A control console on a machine has 220 V terminals inside and is wired from behind. It needs a cover there.
- The console's rear is 348 mm wide and 311 mm high. Flanges 20 mm wide run down both sides.
- From the lower left corner, the flanges have holes for 4.2 mm tapping screws at x 9.5 and 338.5, z 40 and 260.
- A deck plate 4.8 mm high begins 6 mm behind the flanges, so the cover must lift out past it.
- Opening it must take a tool, and no finger may get in past its edges.
- If it is metal, it needs an earth wire of its own, on an M4 weld stud on the inner face at x 130, z 90, with x running to the right as seen from the console's front.
- Quantity: 120 a year.

I make this a flat laser-cut sheet of 1.21 mm DC01, powder coated. Folded edges would gain little on a cover this small, and they would take up the 6 mm gap to the deck.

It measures 346 × 307 mm with 3 mm corners. It stops 1 mm short of the console at each side and 2 mm short at top and bottom. The lower gap keeps it off the surface the console stands on, and is far too narrow for a finger.

Four 5.5 mm holes take the tapping screws, with 0.65 mm of adjustment all round. With the screws out, the sheet moves back within the gap, lifts over the deck's edge and comes away.

A loose mains wire could make this sheet live, and screws through powder coat are no sure earth. So the M4 stud is welded to the inner face and capped before coating, and a wire runs from it to the earth bar. The stud is a bought part and is not in the model. The wire comes off last and goes on first.

The model, in CadQuery:

```python
"""Console back, drawn flat with its outer face on z = 0. The origin is the console's lower left corner, seen from the front, and y runs up the console."""

import cadquery as cq

SKIN = 1.21
WIDTH = 1400
CONSOLE_X = 1052
CONSOLE_H = 311
CONSOLE_W = WIDTH - CONSOLE_X
CHEEK_IN = 9.5
CHEEK_BACK = (40, 260)
CLEARANCE = {3: 3.4, 4: 4.5, 5: 5.5, 6: 6.6, 8: 9}  # ISO 273, medium


CONSOLE_BACK_SCREWS = [(x, z) for x in (CHEEK_IN, CONSOLE_W - CHEEK_IN) for z in CHEEK_BACK]

back = (
    cq.Workplane("XY")
    .center(CONSOLE_W / 2, CONSOLE_H / 2)
    .rect(CONSOLE_W - 2, CONSOLE_H - 4)
    .extrude(SKIN)
    .edges("|Z")
    .fillet(3)
)
screws = cq.Workplane("XY").pushPoints(CONSOLE_BACK_SCREWS).circle(CLEARANCE[5] / 2).extrude(SKIN)

result = back.cut(screws)
```
